- Skeleton inside the soft skin of a prosthetic hand: it takes the grip from two fixed fingers and the thumb's axle to the wrist. Datum: centre of the wrist face.
- Fingertips: 154 N towards the back, at 12.5 mm palmward and 109 mm up.
- Axle: 4.7 mm, crosswise, 15.5 mm palmward and 32 mm up, 390 N. The thumb lever and its washers need 9.6 mm of width. The lever's cable arm swings behind the axle; wide open, its tip reaches 67.6 mm up, 24 mm to the back.
- Past shut, the lever's flat underside, 15.5 mm below the axle, must land on a hard stop when it slopes down 1.5° to the back.
- Wrist: a flange 31 mm across bears from below at 4.8 mm up. A 7.94 mm screw holds it; the screw's head is 12 mm round, 9.3 mm over flats and 2.5 mm high, enters from above and must turn. A 2.5 mm pin, 13.3 mm to the back, stands 3.4 mm above the flange.
- Room: 90 mm up, the fingers are 17 mm deep and 38 mm wide.
- The skin must not slide off. Wet use; 400 a year.

The load path is a bow from fingertips to wrist, straddling the lever. So I mill one frame of 6061-T6, 16 mm wide: two 3.2 mm cheeks on a floor, joined above the lever by a solid bow that reaches 114 mm up. At 400 a year, bar stock needs no die.

Both cheeks are reamed to 4.72 mm, so each carries half of the axle's 390 N: 195/(4.7 × 3.2) = 13 MPa.

The window between the cheeks is the track of a 50 mm and a 12.7 mm side cutter. Between their tracks a small step is left, and there the lever lands.

The screw clamps 3.2 mm of floor. Its head comes down between the cheeks on its flats, then turns in a pocket of 12.4 × 3 mm that undercuts them. A keyseat cutter, passed through the 8.1 mm screw hole, sweeps it out.

An opening through the frame lets the skin lock in. A 5 mm deep hole takes the pin.

The part in FreeCAD (millimetres):

```python
"""Core."""

import math

import FreeCAD as App
import Part
from FreeCAD import Vector

WRIST_GAP = 0.3  # the flange stands so far proud of the rubber, so that the hand screws home on metal
STUD_BORE = 8.1
FLANGE_T = 5.1
PIN_D = 2.5
PIN_X = 13.3
TIE_Z, TIE_POCKET_D, TIE_POCKET_H = 8, 12.4, 3  # the head turns freely in this pocket, which undercuts both cheeks
SLOT_W = 9.6
SLOT_FLOOR = 9.5
CORE_W, CORE_FOOT = 16, FLANGE_T - WRIST_GAP
CORE_OUTLINE = [(-16.5, CORE_FOOT, 2), (19, CORE_FOOT, 2), (31.5, 62, 30), (27.5, 94, 12), (12, 112, 14), (-8.5, 114, 1),  # x, z, corner radius
                (-8.5, 111.5, 1), (-1, 109, 10), (8.5, 107, 6), (20.5, 89, 8), (18, 58, 30), (9, 40, 14), (-22.5, 39, 7), (-22.5, 26, 10)]
CORE_STOP = [(12, 15.75, 1), (17.5, 15.6, 2.5)]  # the cable arm lands flat on this step 5 degrees past shut; the hardest pinch takes about 3.5
CORE_OPENING = [(-12.5, 13, 2.8), (8.3, 13, 2.8), *CORE_STOP, (16.5, 31, 5), (-8.5, 31, 4), (-13.5, 23, 6)]  # the rubber keys through it
SAW_D, SEAT_SAW_D = 50, 12.7  # the window between the cheeks is the track of two side cutters
SAW_TRACKS = [[(-33.5, 14), (-33.5, 49), (0, 49)], [(40.3, 58.5), (40.3, 18)]]
SEAT_TRACK = [(x, SLOT_FLOOR + SEAT_SAW_D / 2) for x in (-9.3, 6.5)]
PIN_DEPTH = 5
PIVOT_X, PIVOT_Z = -15.5, 32
AXLE_HOLE = 4.72  # reamed through both cheeks, which carry the axle; a screw in each end of the axle only keeps it in


def rounded(corners):
    """A face through corners (x, z, radius)."""
    points = [Vector(x, 0, z) for x, z, _ in corners]
    arcs = []
    for i, (_, _, radius) in enumerate(corners):
        corner = points[i]
        back = (points[i - 1] - corner).normalize()
        ahead = (points[(i + 1) % len(points)] - corner).normalize()
        half = back.getAngle(ahead) / 2
        setback = radius / math.tan(half)
        inward = (back + ahead).normalize()
        arcs.append((corner + back * setback,
                     corner + inward * (radius / math.sin(half) - radius),
                     corner + ahead * setback))
    edges = []
    for (start, middle, end), following in zip(arcs, arcs[1:] + arcs[:1]):
        edges.append(Part.Arc(start, middle, end).toShape())
        edges.append(Part.LineSegment(end, following[0]).toShape())
    return Part.Face(Part.Wire(edges))


def slot(start, end, d):
    """A face swept by a disc of diameter d from start to end, both (x, z)."""
    a, b = Vector(start[0], 0, start[1]), Vector(end[0], 0, end[1])
    along = (b - a).normalize() * (d / 2)
    side = Vector(-along.z, 0, along.x)
    return Part.Face(Part.Wire([
        Part.LineSegment(a + side, b + side).toShape(),
        Part.Arc(b + side, b + along, b - side).toShape(),
        Part.LineSegment(b - side, a - side).toShape(),
        Part.Arc(a - side, a - along, a + side).toShape(),
    ]))


def slab(face, width):
    """The face made width thick, half to each side of the XZ plane."""
    return face.translated(Vector(0, -width / 2, 0)).extrude(Vector(0, width, 0))


def core_blank():
    """The core's outline with the opening that the rubber fills, and the window between its cheeks."""
    blank = slab(rounded(CORE_OUTLINE), CORE_W).cut(slab(rounded(CORE_OPENING), CORE_W + 2))
    for d, track in [(SEAT_SAW_D, SEAT_TRACK), *((SAW_D, track) for track in SAW_TRACKS)]:
        for start, end in zip(track, track[1:]):
            blank = blank.cut(slab(slot(start, end, d), SLOT_W))
    return blank.removeSplitter()


core = core_blank()
core = core.cut(Part.makeCylinder(AXLE_HOLE / 2, CORE_W, Vector(PIVOT_X, -CORE_W / 2, PIVOT_Z), Vector(0, 1, 0)))
core = core.cut(Part.makeCylinder(STUD_BORE / 2, SLOT_FLOOR))
core = core.cut(Part.makeCylinder(TIE_POCKET_D / 2, TIE_POCKET_H, Vector(0, 0, TIE_Z)))
core = core.cut(Part.makeCylinder(PIN_D / 2, PIN_DEPTH, Vector(PIN_X, 0, CORE_FOOT)))

result = core.removeSplitter()
Part.show(result)
```
